A controller has to ride on the wearer's forearm, over a 3 mm pad and a knit cuff. Datum: the middle of its carrier board, X toward the hand.

The board is 44 × 72 × 1.6 mm with 3 mm corners. Its holes, for ST2.9 × 9.5 screws, are at X = −16.7 and 8.7, Y = ±28.5. The controller stands up to 17.4 mm above the board's underside.

Seven plugs go in from above along X = 17.5. A button near the −Y edge, at X = −4, must be reached by finger. A USB plug 10.6 × 6.4 leaves over the +Y edge, also at X = −4, its middle 15.5 mm above the board's underside. An 8.4 mm cable bundle arrives at the +Y side at X = 17.5, and the USB lead goes off along the −X side; neither may pull on its plugs.

A 20 mm strap holds it on the arm. Knocks of 20 N come from any side. Stay under 35 mm high. One per glove, 100 a year.

Knocks should land on the tray and not on the controller, so it is an open box whose walls stand 28 mm high, about 2 mm above the electronics. They drop to the board's level only along the plugs and at the button. A notch cradles the USB plug.

It is PLA, printed on its floor, so the layers lie across the walls. A 2 mm wall that ends free would be weak there. Each free end has a pier 8 wide that makes it 5.2 thick at the foot: 20 N × 19.4 mm / 36 mm³ = 11 MPa.

The board lies on a ledge and four posts, 8.6 mm above the tray's underside, which gives the screws 7.9 mm of grip in 2.3 mm pilots. The space between the posts is hollow.

Two 21 × 3.2 slots lead the strap up through the 2 mm floor and over it. An ear on the +Y side and two slots in the −X wall take cable ties, so a pull on either cable ends at the tray.

The part in CadQuery (millimetres):

```python
"""Tray. An open bay. Its walls stand above the controller and take the knocks, and are low only where the plugs go in and at the calibration button. The layers lie across
them, so each free end has a pier: a knock of 20 N at its top gives 11 MPa, under half of what the layers bear.
X and Y start at the middle of the board, but Z = 0 is the tray's underside: the board's underside is at Z = 8.6."""

import cadquery as cq

PLAY = 0.2  # a side, round the board, the USB plug and the ties
LEAD_IN = 0.4
STRAP_W = 20
SLOT_H = 2.6
PAD_CORNER = 3
BOARD = (44, 72)
BOARD_CORNER = 3
BOARD_T = 1.6
CONTROLLER_X = -4  # ESP32 DevKit, 38 pins
HEADER_ROWS = 25.4
HEADER_PITCH = 2.54
HEADER_H = 8.5
BOARD_HOLES = [(CONTROLLER_X + i * HEADER_ROWS / 2, k * 28.5) for i in (-1, 1) for k in (-1, 1)]
SOCKET_X = 17.5
TRAY_FLOOR, TRAY_WALL, TRAY_POST, TRAY_SLOTS = 2, 2, 6.6, 42
GUARD_H, GUARD_FRONT, BUTTON_GAP = 28, 12, 16
PIER_W, PIER_FOOT, PIER_TOP = 8, 3.2, 1  # stand outside the walls wherever these end free
USB_BODY = (10.6, 6.4)
USB_AXIS = 1.25
PILOT_D = 2.3
BOSS_D = 6
TIE_W = 2.5
TIE_T = 1
TIE_BAR = TRAY_WALL
TIE_BAR_W = 5.4
TIE_SLOT = (TIE_T + 2 * PLAY, 2 * TIE_BAR_W, TIE_W + 2 * PLAY)
TRAY_TIE_Z = 5.2
USB_TIE_Y = 24
USB_TIE_Z = 21
TRAY_SIZE = [side + 2 * (PLAY + TRAY_WALL) for side in BOARD]

inside, height = [side + 2 * PLAY for side in BOARD], TRAY_FLOOR + TRAY_POST
rim = height + BOARD_T
usb_z = rim + HEADER_H + HEADER_PITCH + BOARD_T
wall_y = TRAY_SIZE[1] / 2

tray = cq.Workplane().rect(*TRAY_SIZE).extrude(GUARD_H).edges("|Z").fillet(BOARD_CORNER + PLAY + TRAY_WALL)
outline = (-TRAY_WALL, 0), (PIER_FOOT, 0), (PIER_FOOT, rim), (PIER_TOP, GUARD_H), (-TRAY_WALL, GUARD_H)
for x in (GUARD_FRONT - PIER_W / 2, CONTROLLER_X - (BUTTON_GAP + PIER_W) / 2):
    pier = (
        cq.Workplane("YZ", origin=(x, 0, 0))
        .polyline([(wall_y + y, z) for y, z in outline])
        .close()
        .extrude(PIER_W / 2, both=True)
    )
    tray = tray.union(pier).union(pier.mirror("XZ"))
tray = tray.faces("<Z").edges().chamfer(LEAD_IN)

bay = (
    cq.Workplane(origin=(0, 0, height))
    .rect(*inside)
    .extrude(GUARD_H)
    .edges("|Z")
    .fillet(BOARD_CORNER + PLAY)
)
tray = tray.cut(bay).faces(">Z").edges().chamfer(LEAD_IN)

front = (
    cq.Workplane("XZ")
    .polyline([
        (GUARD_FRONT, rim),
        (TRAY_SIZE[0], rim),
        (TRAY_SIZE[0], GUARD_H),
        (GUARD_FRONT - PAD_CORNER, GUARD_H),
        (GUARD_FRONT, GUARD_H - PAD_CORNER),
    ])
    .close()
    .extrude(TRAY_SIZE[1], both=True)
)
# lets a finger at the calibration button
button_gap = (
    cq.Workplane()
    .box(BUTTON_GAP, TRAY_SIZE[1], GUARD_H, centered=(True, False, False))
    .edges("|Y")
    .fillet(PAD_CORNER)
    .translate((CONTROLLER_X, -TRAY_SIZE[1], rim))
)
# cradles the USB plug, so that a knock on it doesn't reach the socket
usb_gap = (
    cq.Workplane()
    .box(USB_BODY[0] + 2 * PLAY, TRAY_SIZE[1], GUARD_H, centered=(True, False, False))
    .edges("|Y")
    .fillet(2)
    .translate((CONTROLLER_X, 0, usb_z + USB_AXIS - USB_BODY[1] / 2 - PLAY))
)
tray = tray.cut(front).cut(button_gap).cut(usb_gap)

# ear for the loom's tie
ear = (
    cq.Workplane()
    .box(TIE_BAR_W - PLAY, TIE_BAR + TIE_SLOT[0] + LEAD_IN, rim, centered=(True, False, False))
    .translate((SOCKET_X, wall_y - LEAD_IN, 0))
)
ear_slot = (
    cq.Workplane()
    .box(TIE_SLOT[1], TIE_SLOT[0], TIE_SLOT[2], centered=(True, False, True))
    .translate((SOCKET_X, wall_y, TRAY_TIE_Z))
)
tray = tray.union(ear).cut(ear_slot)

# two slots for the USB lead's tie
usb_tie = (
    cq.Workplane("YZ", origin=(-TRAY_SIZE[0] / 2, USB_TIE_Y, USB_TIE_Z))
    .rarray(1, TIE_BAR_W + TIE_SLOT[0] - PLAY, 1, 2)
    .rect(TIE_SLOT[2], TIE_SLOT[0])
    .extrude(3 * TRAY_WALL / 2, both=True)
)
tray = tray.cut(usb_tie)

# a ledge is left all round under the board's edge
bosses = (
    cq.Workplane(origin=(0, 0, TRAY_FLOOR))
    .pushPoints(BOARD_HOLES)
    .circle(BOSS_D / 2 + 0.6)
    .extrude(TRAY_POST)
)
well = (
    cq.Workplane(origin=(0, 0, TRAY_FLOOR))
    .rect(BOARD[0] - 2, BOARD[1] - 2)
    .extrude(TRAY_POST)
    .edges("|Z")
    .fillet(2)
    .cut(bosses)
)
tray = tray.cut(well)

strap_slots = (
    cq.Workplane()
    .rarray(1, TRAY_SLOTS, 1, 2)
    .rect(STRAP_W + 1, SLOT_H + 0.6)
    .extrude(height)
    .edges("|Z")
    .fillet(0.8)
)
pilots = cq.Workplane().pushPoints(BOARD_HOLES).circle(PILOT_D / 2).extrude(height)
tray = tray.cut(strap_slots).cut(pilots)

result = tray
```
